A robotic mower of 13 kg drives on two rear wheels and has to climb 40% on grass. Each wheel needs a tread.

- Datum: the wheel's axis and its inner face, z outward.
- The rim is glass-filled polypropylene. Its outside falls from radius 99.4 at z = 0 to 98.6 at z = 44, where a radius of 3 leads into a flat face that runs inward.
- A trim ring lies on that face inside radius 94.
- The axle runs 113 mm above the lawn.
- The body's edge can come within 114 mm of the axle.
- Each wheel carries up to 65 N and passes on 7 N m at its peak.
- Wet grass, soil, sun and frost; it must not come off in turns on the spot.
- 100,000 a year.

A thermoplastic elastomer of a grade made for polypropylene bonds to the rim as it is moulded over it, so the tread needs no glue. A band about 4.5 thick covers the rim. A lip 2 thick folds over the outer face down to radius 94.3, and keeps the band from creeping inward in turns.

Grip comes from lugs 9.5 high, out to radius 113. There are three rows of eleven, each row set a third of a pitch from the last. A new lug meets the ground every 10.9°, or 21.5 mm, so the wheel rolls evenly.

Each lug narrows from 11.6 at its root to 6. If one takes the whole 7 N m, 62 N bend its root with 62 × 9.5 / 258 = 2.3 MPa. Grip on wet grass has to be tested.

The part in build123d (millimetres):

```python
"""Tread. Three rows of lugs, each a third of a pitch behind the last."""

import math
from build123d import *

DRAFT = 1
EDGE = 3
WHEEL_R = 113
TYRE_R = 103.5
RIM_R = 99
WHEEL_WIDE = 46
LUGS, LUG_START, LUG_ROOT, LUG_TIP, LUG_WIDE = 11, 91, 12.5, 6, 12
LUG_ROWS = (WHEEL_WIDE - 0.6 - LUG_WIDE / 2, WHEEL_WIDE / 2, 1 + LUG_WIDE / 2)
RING_R = (68.3, 94)
RING_Z = (44, 51.5)


def tan(degrees):
    return math.tan(math.radians(degrees))


def both(half):
    """An outline that is the same to both sides of the x axis."""
    return [*half, *((x, -y, *rest) for x, y, *rest in reversed(half))]


def oblong(long, wide, radius=0, x=0, y=0):
    return [(x + a * long / 2, y + b * wide / 2, radius) for a, b in ((1, -1), (1, 1), (-1, 1), (-1, -1))]


def outline(corners, z=0, inset=0, at=Plane.XY):
    """A closed wire through corners (x, y, radius), moved inward by inset."""
    spots = [Vector(c[0], c[1], z) for c in corners]
    hand = math.copysign(1, sum(a.X * b.Y - b.X * a.Y for a, b in zip(spots, spots[1:] + spots[:1])))
    bends = []
    for k, corner in enumerate(corners):
        u, v = (spots[k] - spots[k - 1]).normalized(), (spots[(k + 1) % len(spots)] - spots[k]).normalized()
        turn, left = math.atan2(u.cross(v).Z, u.dot(v)), Vector(-u.Y, u.X)
        tip = spots[k] + (left + Vector(-v.Y, v.X)) * (hand * inset / (1 + u.dot(v)))
        radius = max(corner[2] - inset * hand * math.copysign(1, turn), 0.3) if corner[2:] and corner[2] else 0
        run = radius * math.tan(abs(turn) / 2)
        centre = tip - u * run + left * math.copysign(radius, turn)
        bends.append((tip - u * run, centre + (tip - centre).normalized() * radius, tip + v * run) if radius else (tip,))
    edges = []
    for bend, after in zip(bends, bends[1:] + bends[:1]):
        edges += [Edge.make_three_point_arc(*bend)] if bend[1:] else []
        edges.append(Edge.make_line(bend[-1], after[0]))
    return at * Wire(edges)


def stack(corners, levels, at=Plane.XY):
    """A ruled solid through one outline at levels (z, inset)."""
    return Solid.make_loft([outline(corners, z, inset, at) for z, inset in levels], ruled=True)


def prism(corners, z0, z1, draft=DRAFT, inset=0, at=Plane.XY):
    """The outline holds at z0 and narrows toward z1 by the draft."""
    if not draft:
        return Solid.extrude(Face(outline(corners, z0, inset, at)), at.z_dir * (z1 - z0))
    return stack(corners, [(z0, inset), (z1, inset + abs(z1 - z0) * tan(draft))], at)


def turned(profile, spot=(0, 0)):
    """A profile (r, z, corner radius) revolved about an upright axis."""
    return Pos(*spot) * Solid.revolve(Face(outline(profile, at=Plane.XZ)), 360, Axis.Z)


face = RING_Z[0]
with BuildPart() as tread:
    add(turned([(RIM_R + 0.4, 0), (TYRE_R - 0.23, 0), (TYRE_R, WHEEL_WIDE / 2), (TYRE_R - 0.23, WHEEL_WIDE), (RING_R[1] + 0.3, WHEEL_WIDE), (RING_R[1] + 0.2, face), (RIM_R - 0.4, face, EDGE)]))
    for row, middle in enumerate(LUG_ROWS):
        flanks = stack(both([(WHEEL_R, LUG_TIP / 2), (TYRE_R - 1.5, LUG_ROOT / 2)]), [(middle - LUG_WIDE / 2, 0.1), (middle, 0), (middle + LUG_WIDE / 2, 0.1)])
        ends = prism(oblong(20, LUG_WIDE, 0, 0, middle), TYRE_R - 2, WHEEL_R + 1, 7, at=Plane.YZ)
        with PolarLocations(0, LUGS, LUG_START - row * 120 / LUGS):
            add(flanks & ends)

result = tread.part
```
